Design a lifting propeller for a caged sports drone, turning anticlockwise seen from above. 3,000 a year.

It sits on a motor bell: a flat seat 11 mm across, from which an M5 stud rises 14.5 mm. Around the seat the bell is 29 mm across, and its top lies 1 mm lower; the blades must clear it. A lock nut 6.2 mm high clamps it and needs its full thread. The next rotor's axis is 155 mm away with an equal propeller, and the cage stands 82 mm from this axis, and may be pushed in by 10 mm. Keep everything within a radius of 70 mm.

It should give 13 N at 25,000 rpm from a standstill, with 0.155 N·m at most, and it may reach 28,000 rpm in fast flight. Players will clip things with it, so it should bend before it shatters.

Polycarbonate is tough enough to bend in a strike, and injection moulding repeats the twisted blades cheaply.

Three blades reach 63.5 mm, which leaves 28 mm to the next rotor's tips. Their angle falls from 32° near the hub to 15° at the tip, for a pitch of about 100 mm over the outer half. Whether that gives 13 N within the torque has to be measured.

At 28,000 rpm a blade of about 0.9 g, centred 34 mm out, pulls with 0.0009 × 0.034 × 2,932² = 260 N. Where the blade proper begins, at 12.3 mm, it has 19 mm², so 14 MPa; thrust adds bending. From there inward the section thickens into the hub, at both edges too.

The hub is 13 mm across and 7 mm high, which leaves the nut its full thread. Only the top 2.8 mm of the 5.1 mm bore centres on the stud. The rest is drafted by about 0.9° to leave the mould.

CAD program (CadQuery, mm):

```python
"""Propeller CCW."""

from math import radians, tan
import cadquery as cq

PROP_HUB_D, PROP_HUB_H, PROP_BORE, PROP_DRAFT = 13, 7, 5.1, 1  # 5 inch propeller on an M5 shaft
PROP_LAND = 2.8  # the top of the bore centres it, and the rest is drafted
BLADE_ROOT, BLEND_END, BLADE_TIP, BLADE_Z, BLADE_CAMBER = 4, 12.3, 63.3, 3.1, 0.04
BLADE_ROWS = ((-4.4, 4.7, 32, 2.7, 0.9), (-5.4, 5.8, 29.5, 2, 0.7), (-6.5, 6.6, 26, 1.7, 0.6), (-7.3, 7, 23, 1.5, 0.6),
              (-7.4, 6.6, 20.5, 1.4, 0.6), (-6.9, 5.4, 18.5, 1.3, 0.6), (-5.9, 3.1, 16.5, 1.2, 0.6), (-4.4, -1.2, 15, 1.1, 0.6))
BLEND_ROWS = ((-4.9, 4.9, 9, 6.2, 2.9), (-4.3, 4.3, 15, 5.4, 2.3), (-4.1, 4.2, 23, 4, 1.6), (-4.2, 4.4, 29, 3.1, 1.1), BLADE_ROWS[0])


def blade_stations():
    """The blend's rows and the blade's, each row with its radius in front."""
    return [[(start + k * (end - start) / (len(rows) - 1), *row) for k, row in enumerate(rows)]
            for rows, start, end in ((BLEND_ROWS, BLADE_ROOT, BLEND_END), (BLADE_ROWS, BLEND_END, BLADE_TIP))]


def blade_point(station, along, lift, hand):
    """A point of a blade's section: along runs from -1 (trailing edge) to 1, lift from -1 (face) to 1 (back)."""
    x, trailing, leading, angle, thickness, edge = station
    half, belly = (leading - trailing) / 2, 1 - along**2
    z = BLADE_Z + along * half * tan(radians(angle)) + 2 * half * BLADE_CAMBER * belly
    return cq.Vector(x, hand * (trailing + half * (1 + along)), z + lift * (edge + (thickness - edge) * belly) / 2)


def blade_section(station, hand):
    back, face = ([blade_point(station, along, lift, hand) for along in (-1, 0, 1)] for lift in (1, -1))
    return cq.Wire.assembleEdges([
        cq.Edge.makeThreePointArc(*back),
        cq.Edge.makeLine(back[2], face[2]),
        cq.Edge.makeThreePointArc(*face[::-1]),
        cq.Edge.makeLine(face[0], back[0]),
    ])


hand = 1

blend, span = (cq.Solid.makeLoft([blade_section(station, hand) for station in stations]) for stations in blade_stations())
blade = cq.Workplane(obj=blend).union(cq.Workplane(obj=span))
lean = PROP_HUB_H / 2 * tan(radians(PROP_DRAFT))
hub, bore = PROP_HUB_D / 2, PROP_BORE / 2
prop = (
    cq.Workplane("XZ")
    .polyline([(bore + lean + 0.3, 0), (hub - lean, 0), (hub, PROP_HUB_H / 2), (hub - lean, PROP_HUB_H), (bore, PROP_HUB_H),
               (bore, PROP_HUB_H - PROP_LAND), (bore + lean, 0.3)])
    .close()
    .revolve(360, (0, 0, 0), (0, 1, 0))
)
for angle in (0, 120, 240):
    prop = prop.union(blade.rotate((0, 0, 0), (0, 0, 1), angle))

result = prop
```
